Resin and sawdust build up on the rubber tyre of a bandsaw's lower wheel, and a block brush held by this bracket sweeps them off as the tyre passes at up to 18 m/s. Measured from the wheel's axis, the tyre's radius is 234.6 mm; the brush's block is 50 mm long parallel to the axle, 22 mm thick and 16 mm deep, centred 137 mm in front of the frame's back wall, and its two M5 bolts, 26 mm apart along the axle's direction, go through the thickness at a radius of 261.4 mm. As the bristles wear, the brush must be set up to 6 mm nearer to the wheel; allow 10 N of drag on it, in a dusty housing, and plan for 500 a year.

The only fixed support is the back wall, 137 mm behind the brush, so the bracket is a plain strip that stands out from it beside the block. It is laser-cut from 3 mm S235, which can be welded to the wall, and needs no bend.

Drag bends the strip across its thickness: 10 N x 137 mm = 1.4 N·m on a section of 24 x 3 mm gives 38 MPa. The brush then gives way by about 0.8 mm, which bristles tolerate.

Two slots, 11.5 x 5.5 mm, run towards the wheel. They give the M5 bolts the 6 mm of setting, and because there are two, the brush can be set parallel to the tyre and held there.

The strip is 24 mm wide, so it backs the 16 mm block over the whole adjustment. Its inner edge still stays 12.8 mm off the tyre. The free end reaches 3 mm past the block and has rounded corners.

The model, in build123d:

```python
"""Brush bracket. A strip from the back wall; in its slots the brush is set on as it wears.
The origin is 235.4 mm from the wheel's axis, in the middle of the brush's length and thickness; x points at the axis, z to the back wall."""

from math import acos, sin, tan
from build123d import *

DEPTH = 195
WALL = 3
REAR = DEPTH - WALL  # inner face of the back walls
BLADE_Y = 55
BRUSH_BRACKET_T = 3
BRUSH_HALF = 11
BRUSH_L = 50
BRUSH_BACK = (-34, -18)
BRUSH_WEAR = 6
BRUSH_SCREWS = [(sum(BRUSH_BACK) / 2, z) for z in (-13, 13)]
ADD = Mode.ADD
CUT = Mode.SUBTRACT
RIGHT = (1, 0, 0)
BACK = (0, 1, 0)
UP = (0, 0, 1)
ALONG = {"x": RIGHT, "y": BACK, "z": UP}
CLEAR = {3: 3.4, 4: 4.5, 5: 5.5, 6: 6.6, 8: 9, 10: 11, 12: 13.5}


def corners(size, centre=(0, 0)):
    return [(centre[0] + i * size[0] / 2, centre[1] + j * size[1] / 2) for i, j in ((-1, -1), (1, -1), (1, 1), (-1, 1))]


def panel(size, r=0, centre=(0, 0)):
    return [(*p, r) for p in corners(size, centre)]


def across(axis, at):
    return {"x": Plane.YZ.offset(at), "y": Plane.XZ.offset(-at), "z": Plane.XY.offset(at)}[axis]


def outline(points):
    """A face through corners (u, v), rounded corners (u, v, radius) and middles of arcs (u, v, "arc")."""
    path = []
    for before, point, after in zip([points[-1], *points], points, [*points[1:], points[0]]):
        p, r = Vector(point[:2]), point[2] if len(point) > 2 else 0
        if r == "arc" or not r:
            path.append((p, bool(r)))
            continue
        a, b = (Vector(before[:2]) - p).normalized(), (Vector(after[:2]) - p).normalized()
        half = acos(a.dot(b)) / 2
        path += [(p + a * (r / tan(half)), False), (p + (a + b).normalized() * (r / sin(half) - r), True), (p + b * (r / tan(half)), False)]
    edges = []
    for (p, middle), (q, arc), (s, _) in zip(path, path[1:] + path[:1], path[2:] + path[:2]):
        if arc:
            edges.append(Edge.make_three_point_arc(p, q, s))
        elif not middle and (q - p).length > 1e-6:
            edges.append(Edge.make_line(p, q))
    face = Face(Wire(edges))
    return face if face.normal_at().Z > 0 else -face


def prism(axis, points, span, mode=ADD):
    """Sketches an outline, or a list of them, and extrudes it over span."""
    with BuildSketch(across(axis, min(span))) as sketch:
        add([outline(p) for p in (points if isinstance(points[0], list) else [points])])
    extrude(sketch.sketch, amount=abs(span[1] - span[0]), dir=ALONG[axis], mode=mode)


y = (BRUSH_HALF, BRUSH_HALF + BRUSH_BRACKET_T)
(heel, toe), front, rear = (BRUSH_BACK[0] - 2, BRUSH_BACK[1] + BRUSH_WEAR), -BRUSH_L / 2 - 3, REAR - BLADE_Y
with BuildPart() as bracket:
    prism("y", [(heel, front, 3), (toe, front, 3), (toe, rear), (heel, rear)], y)
    prism("y", [panel((CLEAR[5] + BRUSH_WEAR, CLEAR[5]), 2.7, (x + BRUSH_WEAR / 2, z)) for x, z in BRUSH_SCREWS], y, CUT)

result = bracket.part
```
